The wearer of a prosthetic arm takes out its battery every day, with one hand. The battery slides into a plastic box whose open end needs a lid.

- Box mouth: 47 × 24 outside with 5 mm corners, walls 2 thick.
- The box's side walls are clear inside, and may be pierced, up to 19 mm from the mouth.
- Battery: 37 × 19 with round sides, in the middle of the box. Its end lies 3.2 inside the mouth. Sprung contacts behind it push it outward with a few newtons, and the lid must keep it there.
- No tools and no loose fasteners.
- About 1,800 openings in five years.
- Worn at the body: no sharp edges, splashes, −5 to 50 °C.
- Quantity: 150 a year.

One hand can span the box's two narrow sides, so that is where the lid lets go. The lid is a soft cap that reaches 24 mm over the end of the box. Two pegs inside it catch in windows in the box's walls, 3.4 × 7.6 and 14.9 from the mouth. Behind each peg a ledge stands out by 4. Thumb and finger push both ledges towards the mouth, which tips the pegs out and slides the lid off. This needs a test with users.

Each peg is 7 wide and reaches 1.35 into the wall. To let it pass, the lid's narrow side, 1.5 thick, bows by 1.35 mm. The ledge stiffens the middle 12 of its 24 mm, so only the 6 mm on each side of it bend, with a strain of up to about 3 × 1.5 × 1.35 / 6² = 17%. TPU bears that, but 1,800 openings need a test. The pegs' catching faces are square. A push of 5 N from the contacts tips each peg with only 2.5 × 1.6 = 4 N mm, a tenth of the 10 × 4 = 40 N mm from a finger's 10 N on its ledge.

The lid is printed in TPU of 95 Shore A, which still bends at −5 °C. It stands on its plate, with a prop under each peg that is cut away afterwards.

The plate is 2 thick, with a 1 mm chamfer outside. A skirt 3 deep centres it in the mouth with 0.15 of play. The skirt's edge stands 0.2 from the battery and stops it.

A lid that caught in the windows from inside would leave them open, and water could run in through them to the battery and its contacts. So this one covers them, and 3.7 past them a lip runs round its inside, 0.3 smaller than the box on each side. The box measures 133.4 round and the lip 131.5, so the lip stretches by 1.4% and lies close on the walls, which keeps splashes out. The program draws it unstretched. The box's designer is asked to keep the outside plain for 24 from the mouth.

CAD program (CadQuery, mm):

```python
"""Battery lid: a soft cap that catches in the box's windows and covers them."""

import cadquery as cq

BOX = (80, 47, 24)
BOX_WALL = 2
BOX_R = 5
LID_SKIRT = 3
LID_WALL, LID_PLAY, LID_DEPTH = 1.5, 0.15, 24
LIP, LIP_TIGHT = 2, 0.3  # length of each slope; smaller than the box on each side, so that it stretches
PEG_X, PEG_LENGTH, PEG_WIDTH, PEG = -15, 3, 7, 1.5
LEDGE, LEDGE_WIDTH = 4, 12


def box_section(inset):
    return (
        cq.Sketch()
        .rect(BOX[1] - 2 * inset, BOX[2] - 2 * inset)
        .vertices()
        .fillet(BOX_R - inset)
    )


def across(x):
    """A workplane across the box at x, centred on its section."""
    return cq.Workplane("YZ", origin=(x, 0, BOX[2] / 2))


(_, wide, high), inset = BOX, BOX_WALL + LID_PLAY
end, outside = -LID_DEPTH, LID_PLAY + LID_WALL
# Side views as x and distance out from the box's side; both begin within the lid's wall
peg = [(PEG_X, 0.5), (PEG_X - PEG_LENGTH, 0.5), (PEG_X - 1, LID_PLAY - PEG), (PEG_X, LID_PLAY - PEG)]
ledge = [(end + 7, 1), (end + 2, outside + LEDGE), (end + 0.7, outside + LEDGE), (end, outside + LEDGE - 0.7), (end, 1)]

lid = (
    across(end)
    .placeSketch(box_section(-outside))
    .extrude(LID_DEPTH + BOX_WALL)
    .faces(">X")
    .edges()
    .chamfer(1)
)

# Room for the box, with the lip that keeps splashes out
sections = [(0, -LID_PLAY), (LIP, LIP_TIGHT), (2 * LIP, -LID_PLAY), (LID_DEPTH, -LID_PLAY)]
room = (
    across(end)
    .placeSketch(*[box_section(tight).moved(cq.Location(cq.Vector(0, 0, depth))) for depth, tight in sections])
    .loft(ruled=True)
)
lid = lid.cut(room)

skirt = (
    across(-LID_SKIRT)
    .placeSketch(box_section(inset))
    .extrude(LID_SKIRT)
    .cut(across(-LID_SKIRT).placeSketch(box_section(inset + LID_WALL)).extrude(LID_SKIRT))
)
lid = lid.union(skirt)

for shape, width in ((peg, PEG_WIDTH), (ledge, LEDGE_WIDTH)):
    catch = (
        cq.Workplane("XY", origin=(0, 0, (high - width) / 2))
        .polyline([(x, wide / 2 + out) for x, out in shape])
        .close()
        .extrude(width)
    )
    lid = lid.union(catch).union(catch.mirror("XZ"))

result = lid
```
